- Pivot for one end of a gas stay that helps to lift a hinged case; 4 per fixture, 40 a year.
- Datum: the inner face of the sheet wall it stands on, which has a 4.5 mm hole for an M4 screw.
- The stay's steel eye is 3 mm thick with a 6.1 mm bore. It must turn freely while the post is clamped tight.
- A washer 12 mm in diameter and 1 mm thick lies between the post's free end and the M4 nut, and keeps the eye on.
- The stay's tube is 15 mm in diameter, centred on the eye, and must not rub on the wall.
- The walls at the stay's two ends are 0.2 mm out of line.
- Load: up to about 90 N across the pivot. It swings only when the case is opened for service.
- Dry and indoors; nobody will oil it.

An unlubricated pivot against a steel eye suits brass, and C360 turns quickly from bar. The post is turned, drilled, parted off and faced.

A 16 mm body stands the eye off by 7 mm. With the eye centred, the tube's axis is 8.9 mm from the wall, which leaves 1.4 mm beside the 7.5 mm radius, or 1.2 at the wall that stands 0.2 further in. The wide body also resists tipping: 90 N × 8.9 mm over its 8 mm radius adds only 100 N to the screw.

The journal is 6 mm in diameter and 3.8 long for a 3 mm eye. That leaves 0.4 mm on each side, more than the walls' 0.2 mm offset, and the nut clamps the post instead of the eye. Bearing pressure is 90 / (6 × 3) = 5 MPa. The 4.2 mm bore for the M4 screw leaves a 0.9 mm journal wall, so the nut should be a locking one, not pulled up hard.

The model, in CadQuery:

```python
"""Stay post."""

import cadquery as cq

LEAD_IN = 0.3
STAY_EYE_T = 3
STAY_PLAY = 0.4
STAY_POST_D, STAY_POST_BORE, STAY_JOURNAL, STAY_STANDOFF = 16, 4.2, 6, 7
STAY_POST_L = STAY_STANDOFF + STAY_EYE_T + 2 * STAY_PLAY

post = (
    cq.Workplane("XY")
    .circle(STAY_POST_D / 2)
    .extrude(STAY_STANDOFF)
    .faces(">Z")
    .workplane()
    .circle(STAY_JOURNAL / 2)
    .extrude(STAY_POST_L - STAY_STANDOFF)
    .faces(">Z")
    .edges()
    .chamfer(LEAD_IN)
    .faces(">Z")
    .workplane()
    .hole(STAY_POST_BORE)
)

result = post
```
